- Job: backbone of a folding quadcopter frame. It carries the electronics above and four folding arms below.
- Datum: midway between the four pivots, nose toward +y, in mm.
- Pivot sleeves with 6.55 mm press seats, put in from above: (±31, ±40.5).
- M3 broaching nuts, 4.7 mm knurl, on top: (±12.2, ±28.7) and (0, ±22.4). Screws pull them down with about 1000 N.
- M3 standoffs on top: (±10.8, 93.5), (±13, ±40.5), (±9.5, -93.5).
- Flight electronics: 30.5 mm square about the datum, M3.
- Video transmitter: 20, 25.5 and 30.5 mm squares about (0, -68.7), M2.
- Camera plate tabs, 5.4 long and 2.5 thick: (±10.8, 87.2).
- Accessory holes, 2.4 mm, in line with those in the clamp plate under the arms: (±27.8, ±27.5).
- Arms sweep against the underside, up to 33 mm from their pivots. Each presses up near its pivot with up to 140 N.
- Outdoors and wet. Low mass and cheap spares count.
- 500 a year.

One flat plate can hold every pattern, so it is routed from 3 mm phenolic laminate: light, cheap and free of tooling.

The outline follows the loads. Four lobes reach out round the pivots, where the arms press. The nose narrows to 28.8 mm, and the tail widens only at the corners of the 30.5 mm transmitter pattern. Windows take out weight between the holes.

The underside must stay clear for the arms, so the electronics' M3 holes are countersunk there to 6.8 mm and the heads lie flush. The sleeve seats are reamed to 6.5 mm, which leaves 0.05 mm of press, with a lead-in on top. The nut holes are 4.2 mm and have no lead-in: a square edge gives the hexagon about 12 mm² to bear on.

The tab slots are 5.6 × 2.7 mm. Their corners are drilled out, because a round cutter can't leave them sharp.

The part in CadQuery (millimetres):

```python
"""Main plate. Built as it is cut, with its underside up."""

import math

import cadquery as cq

PIVOT = (31, 40.5)
PLATE_T = 3
CAMERA_PLATE_T = 2.5
NOSE_POST, MID_POST, TAIL_POST = (10.8, 93.5), (13, 40.5), (9.5, -93.5)
LOCK = (12.2, 28.7)  # lock screws: from below, through the tails of the open arms, into the nuts in the bay
TIE_Y = 22.4  # two screws on the centre line
ACCESSORY, ACCESSORY_D = (27.8, 27.5), 2.4
M3_CLEAR = 3.2
M2_CLEAR = 2.1
LEAD_IN = 0.4  # at the mouths of the sleeve seats and tab slots
STACK_PITCH = 30.5  # flight stack 30.5 x 30.5, M3
STACK_SINK_D = 6.8
VTX_Y, VTX_PITCHES = -68.7, (20, 25.5, 30.5)  # video transmitter 20 x 20, 25.5 x 25.5 and 30.5 x 30.5, M2
CAMERA_GAP = 19.1  # micro camera, 19 wide, M2
NUT_HOLE_D = 4.2
SEAT_D = 6.5
LOBE = [(20, 14.7, 2), (39.3, 35.8, 2), (41.4, 44, 1.5), (35.8, 51.6, 1.5), (29, 50.7, 2)]
MAIN_NOSE = [(18.8, 45.7, 1.5), (14.4, 53.5, 2), (14.4, 96.5, 1.5), (10.3, 98.2, 1.5), (5, 93.8, 1.5)]
MAIN_TAIL = [(5, -94.8, 1.5), (7.5, -98, 1.5), (11.3, -97.5, 1.5), (13.2, -93.5, 1.5), (13.2, -89.3, 1.5), (17.6, -85.2, 1.5), (17.6, -80, 1.5),
             (14, -76.3, 1.5), (14, -59.8, 1.5), (17.8, -54.5, 1.5), (17.8, -45.2, 1.5)]
NOSE_WINDOWS = [[(3, 51, 1.5), (5.8, 48.7, 1.5), (8.8, 51, 1.5), (8.8, 57.5, 1.5), (3, 63, 1.5)],
                [(3, 69.5, 1.5), (7.8, 73, 1.5), (7.8, 76, 1.5), (3, 78.5, 1.5)]]
VTX_WINDOW = [(3.2, 11.5, 1.5), (5.5, 10.5, 1.5), (9.3, 14.2, 1.5), (8, 20, 1.5), (3.2, 20, 1.5)]  # from the transmitter's centre, both ways
VTX_SIDE_WINDOW = [(10.6, -4.8, 1.5), (10.6, 4.8, 1.5), (4, 0, 1.5)]
CENTRE_HEX_AF, CENTRE_HEX_R = 11.5, 1.5
TAB_Y = 87.2
TAB_L = 5.4
TAB_PLAY = 0.2
RELIEF_D = 1.4
CAMERA_X = (CAMERA_GAP + CAMERA_PLATE_T) / 2
CORNERS = {"front right": (1, 1), "front left": (-1, 1), "rear left": (-1, -1), "rear right": (1, -1)}
SLOT_W, SLOT_L = CAMERA_PLATE_T + TAB_PLAY, TAB_L + TAB_PLAY


def pair(x, y):
    return [(x, y), (-x, y)]


def four(x, y):
    return [(sx * x, sy * y) for sx, sy in CORNERS.values()]


def left_of(corners):
    return [(-x, y, r) for x, y, r in reversed(corners)]


def behind(corners):
    return [(x, -y, r) for x, y, r in reversed(corners)]


NOSE_POSTS, MID_POSTS, TAIL_POSTS = pair(*NOSE_POST), four(*MID_POST), pair(*TAIL_POST)
POSTS = NOSE_POSTS + MID_POSTS + TAIL_POSTS
TIES = [(0, TIE_Y), (0, -TIE_Y)]
NUTS = four(*LOCK) + TIES
STACK = four(STACK_PITCH / 2, STACK_PITCH / 2)
TABS = pair(CAMERA_X, TAB_Y)


def rounded(corners):
    """A face through corners, each with its radius."""
    outline = cq.Wire.makePolygon([cq.Vector(x, y, 0) for x, y, _ in corners], close=True)
    face = cq.Sketch().face(outline)
    for x, y, radius in corners:
        if radius:
            face = face.reset().vertices(cq.selectors.NearestToPointSelector((x, y, 0))).fillet(radius)
    return face.reset()


def tab_slots():
    """Both slots for the camera plates' tabs, with drilled corners."""
    reliefs = [(x + dx, y + dy) for x, y in TABS
               for dx, dy in four((SLOT_W - RELIEF_D / 4) / 2, (SLOT_L - RELIEF_D / 2) / 2)]
    slots = cq.Workplane("XY").pushPoints(TABS).rect(SLOT_W, SLOT_L).extrude(PLATE_T)
    return slots.union(cq.Workplane("XY").pushPoints(reliefs).circle(RELIEF_D / 2).extrude(PLATE_T))


def tab_mouths():
    """The slots' lead-ins."""
    return (
        cq.Workplane("XY")
        .pushPoints(TABS)
        .slot2D(SLOT_L + 2 * LEAD_IN, SLOT_W + 2 * LEAD_IN, 90)
        .extrude(2 * LEAD_IN, taper=45)
    )


def mouth(d):
    return d + 2 * LEAD_IN


def centre_window():
    corner = CENTRE_HEX_AF / 2 / math.cos(math.radians(30))
    angles = [math.radians(a) for a in range(30, 390, 60)]
    return rounded([(corner * math.cos(a), corner * math.sin(a), CENTRE_HEX_R) for a in angles])


right = MAIN_TAIL + behind(LOBE) + LOBE + MAIN_NOSE
rear = [[(x, VTX_Y + y, r) for x, y, r in window] for window in (VTX_WINDOW, behind(VTX_WINDOW), VTX_SIDE_WINDOW)]
vtx_holes = [(x, VTX_Y + y) for pitch in VTX_PITCHES for x, y in four(pitch / 2, pitch / 2)]

plate = cq.Workplane("XY").placeSketch(rounded(right + left_of(right))).extrude(PLATE_T)
for window in NOSE_WINDOWS + rear:
    for corners in (window, left_of(window)):
        plate = plate.cut(cq.Workplane("XY").placeSketch(rounded(corners)).extrude(PLATE_T))
plate = plate.cut(cq.Workplane("XY").placeSketch(centre_window()).extrude(PLATE_T))
plate = plate.cut(tab_slots()).cut(tab_mouths())

plate = (
    plate.faces("<Z")
    .workplane(origin=(0, 0, 0))
    .pushPoints(four(*PIVOT))
    .cskHole(SEAT_D, mouth(SEAT_D), 90)
)
plate = (
    plate.faces(">Z")
    .workplane(origin=(0, 0, 0))
    .pushPoints(NUTS)
    .hole(NUT_HOLE_D)
    .pushPoints(POSTS)
    .hole(M3_CLEAR)
    .pushPoints(STACK)
    .cskHole(M3_CLEAR, STACK_SINK_D, 90)
    .pushPoints(four(*ACCESSORY))
    .hole(ACCESSORY_D)
    .pushPoints(vtx_holes)
    .hole(M2_CLEAR)
)

result = plate
```
